This part forms the roof and both sides of the hood over a transformer's cable compartment. It lives outdoors, and one person lifts the whole hood by hand.

Use x from the tank's middle, y = 0 at the tank's front face with forward negative, and z from the pad. The hood continues the tank's outline: 1,000 wide, top at z = 760, shoulders of 50 mm radius. Its sides come down to the sill's top at z = 100. A 2 mm front sheet fits inside the wrap, with its outer face at y = -502. At the back, the wrap has to lap over a lip that stands out from the tank to y = -26.

Two hinges, centred at x = ±309, turn about y = -11, z = 770. Their leaves are welded on the roof and need something on the sheet to be set by. The hood turns 182° and lies on the tank's cover. We make 1,000 a year.

A single bent sheet gives roof and sides without a seam at the shoulders, where rain could get in. The front sheet sits inside its front edge.

The sheet is 2 mm S235, laser cut and bent to a 48 inside radius, which makes the 50 outside that matches the tank. Weight decides the thickness. The blank is about 2,274 × 486, so it weighs 2,274 × 486 × 2 × 7.85/10⁶ = 17 kg. At 3 mm it would add nearly 9 kg to what one person lifts.

The depth of 486 runs from the front sheet's face back to y = -16. There it laps the tank's lip by 10.

Two notches in the roof's back edge, 8 wide and 6 deep at x = ±262, set the hinge leaves for welding.

CAD program (CadQuery, mm):

```python
"""Hood wrap. Its origin is the middle of its back edge, at the foot of the sides: y = -16, z = 100 on the transformer."""

import cadquery as cq

TANK_W = 1000
TANK_H = 760
SHOULDER_R = 50
SHEET = 2  # sill and hood
SILL_H = 100
HOOD_D = 486
HOOD_NOTCH_X, HOOD_NOTCH_W, HOOD_NOTCH_D = 262, 8, 6
SIDES = (-1, 1)


def shouldered_block(width, height, radius):
    """A block as deep as the hood, rounded along the two upper edges that run from front to back."""
    return (
        cq.Workplane("XZ")
        .box(width, height, HOOD_D, centered=(True, False, False))
        .edges("|Y and >Z")
        .fillet(radius)
    )


top = TANK_H - SILL_H
wrap = shouldered_block(TANK_W, top, SHOULDER_R).cut(
    shouldered_block(TANK_W - 2 * SHEET, top - SHEET, SHOULDER_R - SHEET)
)

notches = (
    cq.Workplane("XY", origin=(0, 0, top - SHEET / 2))
    .pushPoints([(side * HOOD_NOTCH_X, 0) for side in SIDES])
    .slot2D(2 * HOOD_NOTCH_D, HOOD_NOTCH_W, 90)
    .extrude(SHEET, both=True)
)
wrap = wrap.cut(notches)  # the hinges are set by these notches

result = wrap
```
